In a bottle washer, a cradle swings through half a turn between two stands. A motor shaft carries one side. Your part is the idle pivot on the other.

Datum is the stand's inner face. A 6001 ball bearing (12 x 28 x 8 mm) sits in the stand, flush with that face; its inner ring is about 17 mm across outside. The cradle's side arm starts 5.5 mm from the datum and is 9 mm thick. It has a 12 mm hole and an M5 set screw from the edge, 10 mm from the datum. A glass bottle stands close behind the arm, so nothing may come through.

Cradle and full bottle weigh about 3 kg, shared by both sides. Speed is 90° per second, in water, dye and warm air. Quantity: 40 a year.

Half of 3 kg is 15 N. It acts at the bearing's middle, 9.5 mm from the arm, so bending is 15 x 9.5 / 169 mm³ = 0.8 MPa. The interfaces set the sizes, not strength. Stainless 303 resists the wet and turns easily.

The pin has three steps:

- A journal of 12.005 mm, 9 mm long, is a light press in the bearing and passes right through it.
- A collar 16 mm across and 5.5 mm long fills the gap between stand and arm, which sets the cradle's distance from this stand. At 16 mm it touches only the inner ring, so it doesn't rub on the outer one.
- A spigot of 11.98 mm slides into the arm. It is 8.5 mm long and ends 0.5 mm short of the arm's far face, clear of the glass.

The set screw grips the spigot near its middle. Both ends are tapered for entry. All diameters are turned from one bar on a common axis.

The part in CadQuery (millimetres):

```python
"""Cradle pin."""

import cadquery as cq

BEARINGS = {"625": (5, 16, 5), "626": (6, 19, 6), "6000": (10, 26, 8), "6001": (12, 28, 8)}
SNUG = 0.01


def turned(*profile):
    """A piece revolved about z from (diameter, z) corners."""
    return (
        cq.Workplane("XZ")
        .polyline([(d / 2, z) for d, z in profile])
        .close()
        .revolve(360, (0, 0), (0, 1))
    )


journal = BEARINGS["6001"][0] + SNUG / 2

result = turned((0, -9), (11.2, -9), (journal, -8.6), (journal, 0), (16, 0), (16, 5.5), (11.98, 5.5), (11.98, 13.5), (11, 14), (0, 14))
```
